- Job: closes the top of a box beam 4,420 mm long, and carries what stands on it.
- Datum: x from mid-length, y back from the front plate's outer face. The back plate's outer face is at y = 685.
- In front, a bar 8 mm thick along the whole beam, centred at y = -21, holds a bellows.
- A rack seat lies at y = 80 to 120 and brings 7 kN along the beam.
- Leads come up out of the box just left of the middle and turn right into a trough along y = 235, from x = 150 to 1,650. The bundle is about 60 mm across.
- A console post stands at x = 1,980, y = 235; its lead needs a 60 mm way.
- Lifting lugs, 100 mm long in y, stand at x = ±1,410, y = 350, over 6 mm diaphragms. Each takes 5 kN.
- The box can't be entered once this piece is on.
- 20 a year.

This is the last of the beam's four long plates, so whatever joins it to the inside has to be welded from above.

- **Plate:** 6 mm S355, 4,420 x 714 mm. It closes the box against twist, and runs 29 mm past the front plate to carry the bellows bar.
- **Slots:** four, 7 x 100 mm, at x = ±1,410, y = 238 and 462. Through them the top is welded to the diaphragms on both sides of each lug, so the lift doesn't peel a thin plate. The 7 mm leaves 0.5 mm on each side of the diaphragm. One slot lies under the trough, so its weld is ground flush.
- **Lead opening:** 240 x 120 mm with 50 mm corners, centred at x = -120, y = 235. Its length lets the bundle slope up towards the trough.
- **Console hole:** 60 mm.
- **Process:** laser-cut, so slots and openings match the diaphragms without marking out.

The part in CadQuery (millimetres):

```python
"""Beam top. Here y = 0 lies 175 mm behind the front plate's outer face, and z = 0 is the underside."""

import cadquery as cq

COLUMN_D = 510
ROOT_GAP = 0.5
BEAM_Z = 2205
BEAM_H = 720
BEAM_L = 4420
BEAM_T = 6
BEAM_RIBS_X = (-1870, -1410, -700, 150, 700, 1410, 1870)
BEAM_CABLE_HOLE = 120
LUG_Y = 175
WELD_SLOT, WELD_SLOT_PITCH = (BEAM_T + 2 * ROOT_GAP, 100), 224  # on both sides of each lug, the top is welded through these to its diaphragm and ground flush
BEAM_TOP = BEAM_Z + BEAM_H
Y_BELLOWS_Z = (2200, 2985)
Y_PLEAT = 30
HANGER = (8, Y_BELLOWS_Z[1] - Y_PLEAT - BEAM_TOP)
HANGER_Y = -196
CHAIN_Y = 60
CONSOLE_AT = (2480, 60, 1160)
ARM_X = 1980

BACK_Y = HANGER_Y - HANGER[0]

cable_opening = (
    cq.Workplane("XY", origin=(-BEAM_CABLE_HOLE, CHAIN_Y, 0))
    .rect(2 * BEAM_CABLE_HOLE, BEAM_CABLE_HOLE)
    .extrude(BEAM_T)
    .edges("|Z")
    .fillet(50)
)
arm_hole = cq.Workplane("XY", origin=(ARM_X, CONSOLE_AT[1], 0)).circle(60 / 2).extrude(BEAM_T)
weld_slots = (
    cq.Workplane("XY", origin=(0, LUG_Y, 0))
    .rarray(2 * BEAM_RIBS_X[-2], WELD_SLOT_PITCH, 2, 2)
    .slot2D(WELD_SLOT[1], WELD_SLOT[0], 90)
    .extrude(BEAM_T)
)

top = (
    cq.Workplane("XY", origin=(-BEAM_L / 2, BACK_Y, 0))
    .box(BEAM_L, COLUMN_D - BACK_Y, BEAM_T, centered=False)
    .cut(cable_opening)
    .cut(arm_hole)
    .cut(weld_slots)
)

result = top
```
